A capsule slip ring, 16 mm across with a 32 mm flange and four M3 screws on a 24 mm circle, has to be held below the end of a spindle while its rotor turns with the spindle. Its hexagonal stub floats by only 0.4 mm in the shaft, so its place must be found at assembly. Two pillars with M4 threads, 94 mm apart, stand either side of the axis and end level with each other. Midway between them two encoder heads leave a lane 53.6 mm wide. The 36 g capsule hangs in a cradle that tilts at 2,000 deg/s, which loads it with up to 7 N along its axis. Make 40 a year.

Two pillars and a light load suggest a flat strip with no bends. It is laser cut from 3 mm 5052 sheet, 106 mm long with rounded corners.

The width is 36 mm: enough to back the capsule's 32 mm flange, and 8.8 mm clear of the encoder heads on each side. The capsule passes through a 16.3 mm hole and is held in four tapped M3 holes, so no nuts are needed behind it.

At 7 N, taking the section beside the hole for the whole 94 mm span, the strip bends by 0.04 mm along the axis, and the stub can slide that far in its hexagon. The pillar holes are 4.5 mm for M4 screws. That play lets the strip settle once the stub stands in the shaft's hexagon, and only then are the screws tightened.

CAD program (build123d, mm):

```python
"""Slip ring bridge."""

import math
from build123d import *

SPINDLE_HEX = 11
BRIDGE_SPAN = 94
BRIDGE_W = 36
BRIDGE_T = 3
SMALL_SLIP = dict(d=16, length=50, flange=32, t=2, cap=8, lead=5.5, pcd=24, drive=SPINDLE_HEX - 0.4, stub=13)
CLEAR = {2: 2.4, 3: 3.4, 4: 4.5, 5: 5.5, 6: 6.6}


def polar(d, angles):
    return [(d / 2 * math.cos(math.radians(a)), d / 2 * math.sin(math.radians(a))) for a in angles]


def circle_of(d, count, start=0):
    return polar(d, [start + k * 360 / count for k in range(count)])


def under(z):
    """The plane at z that looks down, with x kept."""
    return Plane(origin=(0, 0, z), x_dir=(1, 0, 0), z_dir=(0, 0, -1))


def holes(plane, points, d, depth):
    """Cutters for holes that go into a plane."""
    return [plane.location * Pos(*p) * Solid.make_cylinder(d / 2, depth, under(0)) for p in points]


def cut(*cutters):
    for group in cutters:
        add(group, mode=Mode.SUBTRACT)


SMALL_SLIP_HOLES = circle_of(SMALL_SLIP["pcd"], 4, 45)
BRIDGE_HOLES = circle_of(BRIDGE_SPAN, 2)
BRIDGE_L, BRIDGE_R, BRIDGE_BORE = BRIDGE_SPAN + 12, 14, SMALL_SLIP["d"] + 0.3

with BuildPart() as bridge:
    with BuildSketch():
        RectangleRounded(BRIDGE_L, BRIDGE_W, BRIDGE_R)
    extrude(amount=BRIDGE_T)
    top = Plane.XY.offset(BRIDGE_T)
    cut(holes(top, [(0, 0)], BRIDGE_BORE, BRIDGE_T), holes(top, BRIDGE_HOLES, CLEAR[4], BRIDGE_T), holes(top, SMALL_SLIP_HOLES, 3, BRIDGE_T))

result = bridge.part
```
